- Lowers the earth resistance of a steel busbar casing 1,864 mm long. The casing alone gives 0.56 mΩ/m; with this part and the joints it must stay under 0.5 mΩ/m.
- It runs up the inside of the back wall. Insulators leave a groove there 14 mm wide and 1.7 mm deep.
- At each end a steel spigot, 1.5 mm thick, lies on the wall from 18 mm inside the casing's end to 22 mm outside. The part must be connected on top of it, by 3 mm rivets 7 and 16 mm outside the end. Their heads are 5.2 mm across, and each has a steel M3 washer, 7 mm across, between it and the part.
- Three earth clips share its rivets, also 3 mm, at 780.5, 804.5, 1,280.5, 1,304.5, 1,780.5 and 1,804.5 mm above the casing's lower end.
- Hole positions in the wall and spigots may be about 1 mm out along the length.
- Indoors, closed casing. 12,000 a year.

A copper conductor beside the steel closes the gap. A 12 × 1.2 mm section has 0.0175 / 14.4 = 1.2 mΩ/m. In parallel with the casing's 0.56 that makes about 0.38 mΩ/m, which leaves room for the joints. It also fits the groove, with 1 mm spare on each side and 0.5 mm in depth.

Flat wire comes in this section already tinned, so the part needs only feeding, punching and bending. Each end steps forward 1.5 mm over a 6 mm ramp and then lies flat on the spigot. The total length is 1,908 mm, flush with the spigots' outer edges.

Ten rivets over almost 2 m would never all line up with round holes. Only the lowest clip rivet gets one, 3.1 mm across, and it places the strip. The other nine pass through slots 5.8 × 3.4 mm, which allow each rivet 1.4 mm either way along the strip. The washers at the ends and the feet of the earth clips bridge the slots under the rivets' heads.

The part in build123d (millimetres):

```python
"""PE strip. z = 0 is its mid-length, and the casing's lower end is at z = -932; the back wall's inside is at y = 26.4.

JOINT_Z, MID_Z, OUTLET_Z and CLIP_RIVET_Z count from 158 below the casing's lower end instead.
"""

from build123d import *

LENGTH = 2000  # from joint to joint
DEPTH = 54
SLEEVE_H = 180
JOINT_Z = SLEEVE_H / 2
MID_Z = JOINT_Z + LENGTH / 2
END_BACK = 68  # from a joint's middle to the casing's end
CASING_L = LENGTH - 2 * END_BACK
OUTLETS, OUTLET_PITCH, FIRST_OUTLET_Z = 3, 500, 960
OUTLET_Z = [FIRST_OUTLET_Z + k * OUTLET_PITCH for k in range(OUTLETS)]
SIDES = (-1, 1)
CASING_T = 0.6
FACE_Y = DEPTH / 2
INSIDE_Y = FACE_Y - CASING_T
SPIGOT_T = 1.5
SPIGOT_IN = 18
SPIGOT_OUT = 22
PE_W = 12
PE_T = 1.2
PE_RAMP, PE_R = 6, 4  # its step up onto each spigot
RIVET_HOLE = 3.1
RIVET_OUT = (7, 16)
PE_SLOT_L, PE_SLOT_W = 5.8, 3.4  # one round hole places the strip; every other rivet may stand 1.4 off along it
EARTH_RIVETS = 24
PIN_Z = -9.5
CLIP_RIVET_Z = [z + PIN_Z + s * EARTH_RIVETS / 2 for z in OUTLET_Z for s in SIDES]


def front(level=0):
    """An upright plane, so far toward the front."""
    return Plane.XZ.offset(level)


def sheet_along(path, thickness, plane=Plane.XY):
    """The section of a sheet whose middle follows the path."""
    with BuildSketch(plane) as section:
        for side in (Side.LEFT, Side.RIGHT):
            with BuildLine():
                add(path.edges())
                offset(amount=thickness / 2, side=side)
            make_face()
    return section.sketch


def bent(points, thickness, radius, plane=Plane.XY):
    """The section of a sheet that is bent at each point, with that inside radius."""
    with BuildLine() as path:
        FilletPolyline(*points, radius=radius + thickness / 2)
    return sheet_along(path.line, thickness, plane)


# Flat copper wire that comes tinned on the coil; it runs from spigot to spigot along the back wall
y, ramp_top, end = INSIDE_Y - PE_T / 2, CASING_L / 2 - SPIGOT_IN - SPIGOT_T, CASING_L / 2 + SPIGOT_OUT
upper = [(y, ramp_top - PE_RAMP), (y - SPIGOT_T, ramp_top), (y - SPIGOT_T, end)]
with BuildPart() as strip:
    extrude(bent([*[(v, -z) for v, z in reversed(upper)], *upper], PE_T, PE_R, Plane.YZ), PE_W / 2, both=True)
    with BuildSketch(front()):
        with Locations(*[(0, s * (CASING_L / 2 + z)) for s in SIDES for z in RIVET_OUT], *[(0, z - MID_Z) for z in CLIP_RIVET_Z[1:]]):
            SlotOverall(PE_SLOT_L, PE_SLOT_W, 90)
        with Locations((0, CLIP_RIVET_Z[0] - MID_Z)):
            Circle(RIVET_HOLE / 2)
    extrude(amount=-DEPTH, mode=Mode.SUBTRACT)

result = strip.part
```
